Two weatherproof pods, one for a camera and one for a lamp, sit on a robot's moving head. Each needs its rear end closed. One design should serve both, 300 a year.

Positions are from the pod's long axis, x away from the robot, z up.

- Pod end: a trapezium with its inner edge at x = -56, 124 mm tall, and its outer edge at x = 51, 104 mm tall. Corner radii are 6 mm inside and 14 mm outside.
- M4 threads in the pod's end at (-46, ±53) and (42, ±44), usable to 15 mm depth.
- A rubber gasket fills a 1.6 mm gap, which rings round the screws set. The cap must press it evenly.
- In the camera pod, the cap also carries the camera's bracket by four M3 screws at (±12, ±20). The camera weighs 0.3 kg, with its centre about 110 mm in front of the cap.
- Driving rain, and the pod may point straight down, with this end up.

The cap has to stay flat between screws up to 106 mm apart, and give thread to a camera bracket without a leak. A 10 mm plate of 6061 does both, milled to the pod's own outline so that the joint is flush.

The four screw holes are 4.5 mm, with 8 mm counterbores 4.5 mm deep. They sink the M4 heads and leave 5.5 mm under them. An M4 x 20 screw then reaches about 13 mm into the pod.

The bracket's M3 holes are blind: 6.2 mm of thread, with about 2 mm of metal left behind the drill point. Rain standing on the cap finds no way through. The lamp's cap has them too, since one part number is worth more than four saved holes. A 1 mm chamfer runs round the outside edge, where paint would chip first.

The model, in OpenSCAD:

```openscad
// Pod cap.

$fn = 96;
eps = 0.01;

SIDES = [-1, 1];
PITCH_3 = 0.5;
CLEAR_4 = 4.5;
POD_RUBBER_GAP = 1.6;
POD_IN = 56;
POD_OUT = 51;
POD_HALF = [62, 52];
POD_R = [6, 14];
POD_L = 164;
CAP_T = 10;
CAP_CHAMFER = 1;
POD_END = POD_L / 2 + POD_RUBBER_GAP;
POD_SCREWS = [for (p = [[-46, 53], [42, 44]], s = SIDES) [p[0], s * p[1]]];
SLED_SCREWS = [for (x = [-12, 12], z = [-20, 20]) [x, z]];

POD_SLOPE = (POD_HALF[0] - POD_HALF[1]) / (POD_IN + POD_OUT);
POD_TILT = atan(POD_SLOPE);

COUNTERBORE = [8, 4.5];
SLED_D = 3;
SLED_DEPTH = 7.5;
SLED_THREAD = 6.2;

function arc(centre, r, from, to, steps = 24) =
    [for (i = [0:steps])
        let (a = from + (to - from) * i / steps)
        centre + r * [cos(a), sin(a)]];

// The centre of a corner's arc, tangent to the end at x and to the sloping side k.
function corner(x, k, r) =
    [x, k * (POD_HALF[0] - POD_SLOPE * (x + POD_IN) - r / cos(POD_TILT))];

// The pod's section, which narrows outward, drawn in by so much all round.
module pod_outline(inset = 0) {
    inner = POD_R[0] - POD_IN;
    outer = POD_OUT - POD_R[1];
    polygon(concat(
        arc(corner(outer, 1, POD_R[1]), POD_R[1] - inset, 0, 90 - POD_TILT),
        arc(corner(inner, 1, POD_R[0]), POD_R[0] - inset, 90 - POD_TILT, 180),
        arc(corner(inner, -1, POD_R[0]), POD_R[0] - inset, 180, 270 + POD_TILT),
        arc(corner(outer, -1, POD_R[1]), POD_R[1] - inset, 270 + POD_TILT, 360)
    ));
}

module pod_screw_hole() {
    translate([0, 0, -eps])
        cylinder(d = CLEAR_4, h = CAP_T + 2 * eps);
    translate([0, 0, CAP_T - COUNTERBORE[1]])
        cylinder(d = COUNTERBORE[0], h = COUNTERBORE[1] + eps);
}

// A threaded blind hole with a drill point.
module sled_screw_hole() {
    core = (SLED_D - PITCH_3) / 2;
    rotate_extrude()
        polygon([
            [0, -eps],
            [SLED_D / 2, -eps],
            [SLED_D / 2, SLED_THREAD],
            [core, SLED_THREAD],
            [core, SLED_DEPTH],
            [0, SLED_DEPTH + core * tan(20)]
        ]);
}

module cap() {
    difference() {
        hull() {
            linear_extrude(CAP_T - CAP_CHAMFER) pod_outline();
            linear_extrude(CAP_T) pod_outline(CAP_CHAMFER);
        }
        for (p = POD_SCREWS) translate(p) pod_screw_hole();
        for (p = SLED_SCREWS) translate(p) sled_screw_hole();
    }
}

translate([0, POD_END, 0]) rotate([-90, 0, 0]) cap();
```
